- Two of these close round a link of a hand-moved linkage and give it a pivot stub on each side.
- Link: 20 x 20 T-slot profile; M5 slot nuts are available in its upper and lower faces. A 4 mm hardened pin crosses it on the pivot axis and stands out 7.5 mm on each side; only the pair at the handle, which carries 64 N, has no pin.
- Datum: the link's mid-plane.
- Bearing on each side: 8 mm bore, 5 wide, inner ring 10.4 mm across. Its inner face is 14.9 mm from the mid-plane.
- The fork that turns round the collar leaves a 26 mm radius about the pivot.
- Worst load: 785 N across one bearing, rare.
- Room temperature.
- Twelve a year, all alike if possible.

Twelve pieces with a stub, a socket and interlocking walls suit filament printing, and one shape that mates with itself needs only one print file. PLA is stiff and serves at room temperature.

**Grip.** Each half has one finger on its upper wall and one on its lower, reaching 6 mm over the seam. Each finger has its own M5 hole, so every half is screwed to both faces of the link. A 0.3 mm seam lets both halves seat on the profile.

**Size.** At 36 x 32 mm the corners lie 24.1 mm from the pivot, inside the 26 mm radius.

**Stub.** It prints solid, and is then milled to 7.96 mm so that the ring slips on without a press through the balls. A 10.4 mm shoulder touches the inner ring alone.

**Core.** The pin enters a 4 mm seat 7.8 mm deep and reaches the bearing's middle. If it took all 785 N at 7.4 mm, it would see about 925 MPa, which hardened steel bears and PLA could not.

CAD program (build123d, mm):

```python
"""Collar half. Two like halves interlock round a profile, and each is screwed to its upper and its lower face."""

import math
from build123d import *

CLEAR = {3: 3.4, 3.5: 4, 4: 4.5, 5: 5.5, 6: 6.6, 8: 9}  # clearance holes by thread
DRILL_POINT = math.tan(math.radians(31))
ARM_PROFILE = (20, 6.2, 1.8, 11, 6.1, 4.2, 1.5, 0)  # 20 x 20, slot 6
PROFILE = ARM_PROFILE[0]
SOCKET = PROFILE + 0.3  # between printed walls; the screws draw them onto the profile
SEAM = 0.3  # between two halves, so that each seats on its own side of the profile
LEAD_IN = 0.5
PIN_D = 8
BEARING_W = 5
FLANGE_T = 1.1
INNER_RING_D = 10.4
CHEEK_IN = 16
TRUNNION_PLAY = 0.04  # inner rings slip on, so that no press goes through the balls
BEARING_Z = CHEEK_IN - FLANGE_T
TRUNNION_D, TRUNNION_Z = PIN_D - TRUNNION_PLAY, BEARING_Z + BEARING_W
LINK_PIN_D = 4
LINK_PIN_DEEP = 7.8
SLEEVE_H = 32
COLLAR_L, COLLAR_W, COLLAR_SCREW_X = 36, 28, 11
FINGER_REACH = 6
BASE = (Align.CENTER, Align.CENTER, Align.MIN)


def facing(at, up):
    """A place whose z points along up."""
    return Plane(at, z_dir=up).location


def hole(place, d, depth, start=0, **more):
    """A drilled hole that begins start below place and runs along its -z."""
    plane = Plane(place * Pos(0, 0, -start))
    return dict(at=tuple(plane.origin), along=tuple(-plane.z_dir), d=d, depth=depth, **more)


def drill(holes):
    """Cuts holes, with the drill's point and any countersink or reamed size, in the piece being built."""
    for h in holes:
        r = h.get("ream", h["d"]) / 2
        with Locations(facing(h["at"], Vector(h["along"]))):
            Cylinder(r, h["depth"], align=BASE, mode=Mode.SUBTRACT)
            with Locations((0, 0, h["depth"])):
                Cone(r, 0, r * DRILL_POINT, align=BASE, mode=Mode.SUBTRACT)
            if "tap" in h:
                Cylinder(h["tap"] / 2, h["tap_depth"], align=BASE, mode=Mode.SUBTRACT)
            if "countersink" in h:
                Cone(h["countersink"] / 2, 0, h["countersink"] / 2, align=BASE, mode=Mode.SUBTRACT)


def pin_seat(x):
    return hole(Pos(x, 0, PROFILE / 2) * Rot(180, 0, 0), LINK_PIN_D, LINK_PIN_DEEP, countersink=LINK_PIN_D + 2 * LEAD_IN)


def finger(start, end, side, screws):
    """In the half being built: a finger that carries its screws across the seam, and in the opposite wall the gap for the other half's."""
    wall, middle = (SLEEVE_H - SOCKET) / 2, (start + end) / 2
    y = side * (SOCKET + wall) / 2
    with Locations((middle, y)):
        Box(end - start - 2 * SEAM, wall, 2 * FINGER_REACH)
    with Locations(*[(x, y) for x in screws]):
        Cylinder(CLEAR[5] / 2, wall, rotation=(90, 0, 0), mode=Mode.SUBTRACT)
    with Locations((middle, -y)):
        Box(end - start, wall, 2 * (FINGER_REACH + SEAM), mode=Mode.SUBTRACT)


COLLAR_HOLES = [pin_seat(0)]

with BuildPart() as collar:
    with BuildSketch(Plane.XY.offset(SEAM / 2)):
        Rectangle(COLLAR_L, SLEEVE_H)
    extrude(amount=(COLLAR_W - SEAM) / 2)
    chamfer(collar.faces().sort_by(Axis.Z)[-1].edges().filter_by(Axis.X), 1)
    Cylinder(INNER_RING_D / 2, BEARING_Z, align=BASE)  # shoulder for the inner ring
    Cylinder(TRUNNION_D / 2, TRUNNION_Z, align=BASE)
    chamfer(collar.faces().sort_by(Axis.Z)[-1].edges(), LEAD_IN)
    Box(COLLAR_L, SOCKET, PROFILE, mode=Mode.SUBTRACT)
    for side in (-1, 1):
        finger(*sorted((0, side * (COLLAR_L / 2 + SEAM))), side, [side * COLLAR_SCREW_X])
    chamfer(collar.edges().filter_by(Axis.X).group_by(Axis.Z)[0], LEAD_IN)
    drill(COLLAR_HOLES)

result = collar.part
```
